Inside the aluminium column of a magnetically levitated vacuum pump, a magnet core and a position sensor's core are stacked on one axis. A ring is needed to set the distance between them.

- Hold the facing ends of the two cores 6.5 mm apart. Both cores are 57.97 mm outside, with a back that reaches in to 51 mm.
- Slide into the column's 58 mm bore.
- Stay clear of the coils, which stand out into the space between the cores up to 25 mm from the axis.
- Let the magnet coils' leads out at 45°, 135°, 225° and 315°, into 8 mm wide slots in the column's wall. The leads leave the coils 2 mm from the magnet core's face and need room to run round to the slots.
- Lead no magnetic flux from one core to the other.
- Vacuum, up to 75 °C, later filled with epoxy. No working load.
- Quantity: 1,200 a year.

The height is the distance asked for, 6.5 mm, so both end faces are turned true to each other. Aluminium 6061 is non-magnetic, so it does not bridge the two cores, and it expands with the column around it.

The outside is 57.97 mm for the 58 mm bore. The inside is 54 mm, which leaves a 2 mm wall and another 2 mm between wall and coils, where the leads run round to their slots.

Four notches are milled through the wall from the face that meets the magnet core, since only that core's leads pass here. They are 4 mm deep, so the leads, 2 mm from the face, cross at half depth. Below them 2.5 mm of unbroken ring holds the part together.

Each notch is 12 mm wide against the column's 8 mm slot. The ring can therefore sit 2 mm, or about 4°, out of line without covering any of the slot.

The model, in CadQuery:

```python
"""Sensor ring."""

import cadquery as cq

WIRE_WAYS = (4, 45)
CORE_D = 57.97
CORE_RING_BORE = 54
LEAD_NOTCH = (12, 4)
MAGNET_OFFSET, MAGNET_CORE_H = 33, 15
SENSOR_OFFSET, SENSOR_CORE_H = 17.5, 3
SENSOR_RING = (SENSOR_OFFSET + SENSOR_CORE_H / 2, MAGNET_OFFSET - MAGNET_CORE_H / 2)

count, start_angle = WIRE_WAYS
height = SENSOR_RING[1] - SENSOR_RING[0]

ring = cq.Workplane("XY").circle(CORE_D / 2).circle(CORE_RING_BORE / 2).extrude(height)

result = (
    ring.copyWorkplane(cq.Workplane("XY", origin=(0, 0, height)))
    .polarArray(CORE_D / 2, start_angle, 360, count)
    .rect(LEAD_NOTCH[0], LEAD_NOTCH[0])
    .cutBlind(-LEAD_NOTCH[1])
)
```
